A cable harness, 48 mm across, rises through the centre of our camera robot's turning joint. It needs a fixed lining that also keeps gear grease out. Twelve a year.

Heights run upward from the lower face of the fixed carrier:

- Carrier: 60 mm bore from 0 to 51 mm; four tapped M5 holes in its lower face on an 80 mm circle. The surrounding opening below is 100 mm wide.
- From 51 to 163 mm, a sleeve with a 62 mm bore spins round the lining at up to 1,600 rpm.
- From 183 to 191 mm, a 60 × 80 × 8 shaft seal in the turret runs on it, at up to 200°/s.
- The turret's top is at 201 mm. A push-on bush for a 60 mm tube needs 7 mm of grip above that.

The lining goes in from below. Grease stands against it between carrier and seal.

The seal needs a smooth steel surface, so this is C45 hollow bar, turned and bored. Turning leaves a fine spiral that can carry grease past the lip, so the seal's track, from 180 to 194 mm up, is then plunge-ground to Ra 0.2 to 0.8 µm. The outside is 59.93 mm over its whole length: it slides into the carrier's 60 mm bore, clears the spinning sleeve by 1 mm and suits the seal. The seal track moves at only 3.5 rad/s × 30 mm = 0.1 m/s.

A 52 mm bore leaves a 4 mm wall and 2 mm of room round the harness. The tube stands 211 mm above the carrier's face, 10 mm over the turret, which gives the bush its grip. Both ends of the bore are chamfered 1.5 mm for the cables.

Below, a flange 92 mm across and 5 mm thick takes the four M5 screws and fits the 100 mm opening. An O-ring groove 20 mm up, inside the carrier's bore, stops grease creeping down the joint.

CAD program (FreeCAD, mm):

```python
"""J1 guide tube."""

import math
import FreeCAD as App
import Part
from FreeCAD import Vector

FIT = 0.07
CLEAR = {3: 3.4, 4: 4.5, 5: 5.5, 6: 6.6, 8: 9, 10: 11, 12: 13.5, 16: 17.5, 20: 22}
GROOVE = (2.7, 1.5)


def polar(r, angle):
    return r * math.cos(math.radians(angle)), r * math.sin(math.radians(angle))


def circle(pcd, count, start=0.0):
    return [polar(pcd / 2, start + 360 * k / count) for k in range(count)]


def corners(x, y):
    return [(x, y), (-x, y), (-x, -y), (x, -y)]


BASE_FLOOR = (100, 130)  # under and upper side of the floor that carries J1
CARRIER_PILOT = (100, 6)
J1_TUBE, J1_TUBE_FLANGE, J1_TUBE_TOP = (60, 52), (92, 5), 335
J1_TUBE_Z = BASE_FLOOR[1] - CARRIER_PILOT[1]
J1_TUBE_RING = 20
J1_TUBE_SCREWS = circle(80, 4, 45)


def outline(points):
    """A polygon on the XZ plane. A third number chamfers that corner."""
    places = [Vector(p[0], 0, p[1]) for p in points]
    path = []
    for i, p in enumerate(points):
        here = places[i]
        if len(p) > 2:
            for other in (places[i - 1], places[(i + 1) % len(places)]):
                path.append(here + (other - here).normalize() * p[2])
        else:
            path.append(here)
    return Part.Face(Part.makePolygon(path + path[:1]))


def turned(points):
    """Revolves the section (radius, height) about the Z axis."""
    return outline(points).revolve(Vector(0, 0, 0), Vector(0, 0, 1), 360)


def drilled(shape, z, spots, d, depth):
    return shape.cut([Part.makeCylinder(d / 2, depth, Vector(x, y, z)) for x, y in spots])


def grooved(shape, d, z):
    """For an O-ring round a spigot."""
    return shape.cut(turned([(d / 2 + u, z + v) for u, v in corners(GROOVE[1], GROOVE[0] / 2)]))


J1_TUBE_SECTION = [(J1_TUBE[1] / 2, -J1_TUBE_FLANGE[1], 1.5), (J1_TUBE_FLANGE[0] / 2, -J1_TUBE_FLANGE[1]), (J1_TUBE_FLANGE[0] / 2, 0), (J1_TUBE[0] / 2 - FIT / 2, 0),
                   (J1_TUBE[0] / 2 - FIT / 2, J1_TUBE_TOP - J1_TUBE_Z, 1.5), (J1_TUBE[1] / 2, J1_TUBE_TOP - J1_TUBE_Z, 1.5)]

tube = turned(J1_TUBE_SECTION)
tube = grooved(tube, J1_TUBE[0], J1_TUBE_RING)
tube = drilled(tube, -J1_TUBE_FLANGE[1], J1_TUBE_SCREWS, CLEAR[5], J1_TUBE_FLANGE[1])

result = tube.removeSplitter()
Part.show(result)
```
